Our 100 kg dolly is lifted by four folding rings, and each needs something to hold it to the deck. Assume that two rings carry everything on slings at 45 degrees: 700 N on one ring.

Datum: the centre of a round pocket in the deck, on its floor; u is the direction in which the ring points when flat. The pocket is 46 across and 13 deep. The aluminium below it is 9 thick, with two 9 mm holes at u ±12.5, reachable from underneath. The ring's straight side is a 10 mm round bar lying across u at the centre, with its axis 5.1 above the floor. Its legs start 8 from the bar's axis, with their inner faces 24.5 to each side, and close in from there by 0.38 per millimetre toward the tip; it must swing from flat to 97 degrees. The machine being carried passes 27 above the pocket's floor. Outdoor wet and sling knocks are normal. 600 a year.

A round block that bridges the bar fits the pocket and is quick to turn from bar, so I make it 45 in diameter and 16 high, in C45, zinc plated 8 µm thick. It stands 3 above the deck and 11 below the machine. Blacking holds off rust only while it is oiled, so in outdoor wet a blackened block would rust, and the bar might seize in it. Zinc also guards the steel where a sling scratches it. It takes four times its thickness, 0.03, off the pitch diameter of the M8 threads, so they are gauged after plating. A bar that rusts could seize in the groove just as well, so I ask the ring's designer for the same plating on the ring.

A groove 11.2 wide and 11 high runs across the underside. The 10 mm bar turns freely in it with 0.9 above, and the legs pass outside the block. That leaves a 5 mm bridge. Taken as a beam between the screws, 700 N x 25 / 4 = 4,400 N mm on 45 x 5² / 6 = 187 mm³ gives 23 N/mm², a small part of what C45 bears.

Two M8 threads go right through at u ±12.5, 2.9 from the groove. The screws come from below, so the threads are in steel, and the thin aluminium only bears the screw heads. The top edge has a 1.5 chamfer, kind to slings and hands.

The part in CadQuery (millimetres):

```python
"""Ring anchor, zinc plated 8 µm thick; its M8 threads are gauged after plating."""

import cadquery as cq

ANCHOR_D = 45
ANCHOR_H = 16
ANCHOR_SCREW_U = 12.5
ANCHOR_CHAMFER = 1.5
GROOVE_W = 11.2
GROOVE_H = 11

groove = cq.Workplane("XY").box(
    GROOVE_W, 2 * ANCHOR_D, GROOVE_H, centered=(True, True, False)
)

anchor = (
    cq.Workplane("XY")
    .circle(ANCHOR_D / 2)
    .extrude(ANCHOR_H)
    .faces(">Z")
    .edges()
    .chamfer(ANCHOR_CHAMFER)
    .cut(groove)
    .faces(">Z")
    .workplane(origin=(0, 0, ANCHOR_H))
    .pushPoints([(-ANCHOR_SCREW_U, 0), (ANCHOR_SCREW_U, 0)])
    .hole(8)
)

result = anchor
```
